This cross member under an ironing board's deck carries the height lock. Datum: its centre, on the deck's underside; x across, y toward the nose, z up.

- Joins the webs of two rails, whose inner faces are at x = ±100.6. Their 0.8 mm top flanges lie against the deck and reach in to x = ±87.
- Supports the middle of the deck.
- Carries a lock bracket, 32 by 54 mm, centred under it. The bracket passes on a 650 N pull toward +y.
- Guides a 10 mm rod that slides along y at z = -36.5, with about 60 N sideways.
- Seats a spring of 15 mm outside diameter round that rod, pushing 22 N toward +y from y = -28.8.
- Lets a punch drive a 3 mm pin along y at x = 0, z = -10.5, from either side.
- Indoor, steamy air. 100,000 a year.

One folded sheet can do all these jobs. I use a channel of 1.2 mm S235, 60 mm wide and 20 mm deep, open downward: its back is spot welded to the deck and its sides reach the rails.

The back is 172 mm long, so it stops 1 mm short of each rail flange. The sides run on to the full 201.2 mm, starting 3.6 mm down to pass beneath the flanges, and are welded to the webs.

On the heel side a tongue 70 mm wide hangs down to 47.5 mm. Its inner face is the spring's seat, and an 11.5 mm hole guides the rod with 0.75 mm all round, which leaves room for the powder coat. Two 7 mm holes in line let the punch through.

At this volume a progressive die suits it. The 6 mm hole in the back is the die's pilot, and the inner bend radius is about the sheet's thickness.

The part in CadQuery (millimetres):

```python
"""Latch member. Its back carries the middle of the deck, and its sides reach the rails' webs. A punch reaches the lever's pin through both."""

import cadquery as cq

DECK_T = 0.5
AXLE_Z = -37
RAIL_T = 0.8
RAIL_X = 101
MEMBER_T, MEMBER_W, MEMBER_H, PILOT_D = 1.2, 60, 20, 6
LATCH_HALF = 86
SEAT_W = 70
SEAT_Z = -48
GUIDE_D = 11.5
ACCESS_D = 7
LATCH_Z, WEB_X = -DECK_T, RAIL_X - RAIL_T / 2
LEVER_Z = -11
SIDES = (1, -1)


def channel(length, width, depth, t):
    """A channel along x, open downward, with its back on z = 0."""
    bend = 1.5 * t
    base = cq.Workplane("XY", origin=(0, 0, -depth))
    outside = (
        base.box(length, width, depth, centered=(True, True, False))
        .edges("|X and >Z")
        .fillet(bend + t / 2)
    )
    inside = (
        base.box(length, width - 2 * t, depth - t, centered=(True, True, False))
        .edges("|X and >Z")
        .fillet(bend - t / 2)
    )
    return outside.cut(inside)


webs = (
    cq.Workplane("XY", origin=(0, 0, -MEMBER_H))
    .pushPoints([(0, side * (MEMBER_W - MEMBER_T) / 2) for side in SIDES])
    .rect(2 * WEB_X, MEMBER_T)
    .extrude(MEMBER_H - 3 * MEMBER_T)
)

# the spring's seat, which guides the rod
seat = (
    cq.Workplane("XZ", origin=(0, -MEMBER_W / 2, 0))
    .moveTo(0, (SEAT_Z - LATCH_Z - MEMBER_H) / 2)
    .rect(SEAT_W, LATCH_Z - SEAT_Z - MEMBER_H)
    .moveTo(0, AXLE_Z - LATCH_Z)
    .circle(GUIDE_D / 2)
    .extrude(-MEMBER_T)
)

access = (
    cq.Workplane("XZ", origin=(0, 0, LEVER_Z - LATCH_Z))
    .circle(ACCESS_D / 2)
    .extrude(MEMBER_W / 2, both=True)
)
pilot = cq.Workplane("XY").circle(PILOT_D / 2).extrude(-MEMBER_H)

member = (
    channel(2 * LATCH_HALF, MEMBER_W, MEMBER_H, MEMBER_T)
    .union(webs)
    .union(seat)
    .cut(access)
    .cut(pilot)
)

result = member
```
